If the cooling water of a diffusion pump fails, a 60 °C thermostat must cut the heater. This piece mounts the thermostat on the cooled barrel and brings it the wall's temperature.
- Barrel: 122 mm outside. The piece sits where the largest vapour jet heats the wall from within.
- Cooling coil: 8 mm copper tube lying on the barrel, one turn above and one below, with 17 mm between them. The piece must be joined to the wall and to both turns so that heat passes freely.
- Thermostat: M4 stud, 6 mm long, with a hexagon 16 mm across flats that seats on the piece. A spanner must turn it clear of the coil.
- The thread must not reach the barrel's wall, which holds vacuum.
- Load: tightening of the M4 stud.
- One per pump, 200 pumps a year.

Heat has to get through quickly, so this is a solid plug of brass, which conducts about seven times as well as stainless and takes silver braze on both steel and copper.

Its diameter comes from the coil: 16.8 mm in a 17 mm space leaves about 0.1 mm on each side for the braze to fill. With water running, the two turns keep the plug cool; without it, the jet heats wall and plug together.

The thermostat's hexagon is 18.5 mm over its corners and would not turn between the tubes. The plug is therefore 11 mm high, which lifts the seat 3 mm above the 8 mm coil and lets a spanner on.

The M4 thread is 7 mm deep for the 6 mm stud. Its drilled hole ends 2.9 mm above the barrel, so the vacuum wall stays untouched.

It is turned and tapped from bar, and its foot is then milled hollow to the barrel's 61 mm radius for an even brazed joint.

CAD program (OpenSCAD, mm):

```openscad
// Thermostat pad. Brazed to the wall between two turns of the coil, where the largest jet lands.

$fn = 96;

EDGE = 0.4;
BARREL_D = 122;
WALL = 2;
PAD_D = 16.8;
PAD_L = 11;
PAD_TAP = 7;
PITCH = 0.7;  // M4
CORE = 3.3;
eps = 0.01;

function drilled_depth(thread) = thread + 1.6 * PITCH;

// A blind thread and its core hole, down from the origin.
module tapped(m, thread) {
    translate([0, 0, -thread])
        cylinder(d = m, h = thread + eps);
    translate([0, 0, -drilled_depth(thread)])
        cylinder(d = CORE, h = drilled_depth(thread) + eps);
}

// Hollows the lower end to a round wall, whose axis runs along x at this z.
module saddle(d, z) {
    translate([0, 0, z])
        rotate([0, 90, 0])
            cylinder(d = d, h = 2 * d, center = true, $fn = 720);
}

difference() {
    rotate_extrude()
        polygon([
            [0, -WALL],
            [PAD_D / 2, -WALL],
            [PAD_D / 2, PAD_L - EDGE],
            [PAD_D / 2 - EDGE, PAD_L],
            [0, PAD_L]
        ]);
    saddle(BARREL_D, -BARREL_D / 2);
    translate([0, 0, PAD_L])
        tapped(4, PAD_TAP);
}
```
